The upper body of a wheeled hospital robot stands on four posts above its electronics deck. Design the post.

- Below: a steel deck, 4 mm thick. Above: an aluminium plate, 10 mm thick. Their facing surfaces are 99 mm apart, and each has a 9 mm hole on the post's axis.
- M8x20 screws are in use throughout the frame.
- The four posts stand in two rows, 234 mm apart from front to back.
- Each carries up to 150 N of weight. When somebody pushes the robot with 150 N at the handle, 790 mm above the deck, each post sees another 253 N up or down and 38 N sideways.
- Cables run close by, so no sharp edges.
- Dry, indoors.
- Quantity: 800 a year.

A plain round post with a thread in each end answers this. I turn it from 20 mm bright 6061 bar, 99 mm long. Less its chamfer, each end bears on a ring of 5 mm round the 9 mm hole.

An M8x20 screw enters 16 mm through the deck and 10 mm through the upper plate. Both ends are tapped 19 mm deep, so the post can go in either way up and no screw bottoms.

Sideways, with both ends held, the bending moment is 38 × 99 / 2 = 1,880 N mm. The section with its 8 mm thread has a modulus of 765 mm³, so the stress is 2.5 MPa. The greatest push, 150 + 253 = 403 N, adds less than 2 MPa. The post is sized by its screw and its seat, not by strength. A 0.5 mm chamfer at each end spares the cables.

CAD program (FreeCAD, mm):

```python
"""Body post."""

import FreeCAD as App
import Part
from FreeCAD import Vector

DECK_Z = 227
DECK_T = 4
DECK_TOP = DECK_Z + DECK_T
POST_D, POST_THREAD = 20, 19
FLOOR_Z = 330
PITCH = {3: 0.5, 4: 0.7, 5: 0.8, 6: 1, 8: 1.25, 12: 1.5}  # ISO 261 coarse pitches, except M12, which is a fine one
FLIP = App.Placement(Vector(0, 0, 0), App.Rotation(Vector(1, 0, 0), 180))


def holes(shape, diameter, places, depth):
    """Holes down from each place, to a depth."""
    for place in places:
        hole = Part.makeCylinder(diameter / 2, depth, Vector(0, 0, -depth))
        shape = shape.cut(hole.transformed(place.toMatrix()))
    return shape


def tapped(shape, size, places, depth):
    """Blind threads, with the tap drill running on."""
    shape = holes(shape, size, places, depth)
    return holes(shape, round(size - PITCH[size], 1), places, depth + 3 * PITCH[size])


length = FLOOR_Z - DECK_TOP

post = Part.makeCylinder(POST_D / 2, length)
post = post.makeChamfer(0.5, [e for e in post.Edges if isinstance(e.Curve, Part.Circle)])
top = App.Placement(Vector(0, 0, length), App.Rotation())
post = tapped(post, 8, [top, FLIP], POST_THREAD)

result = post
Part.show(result)
```
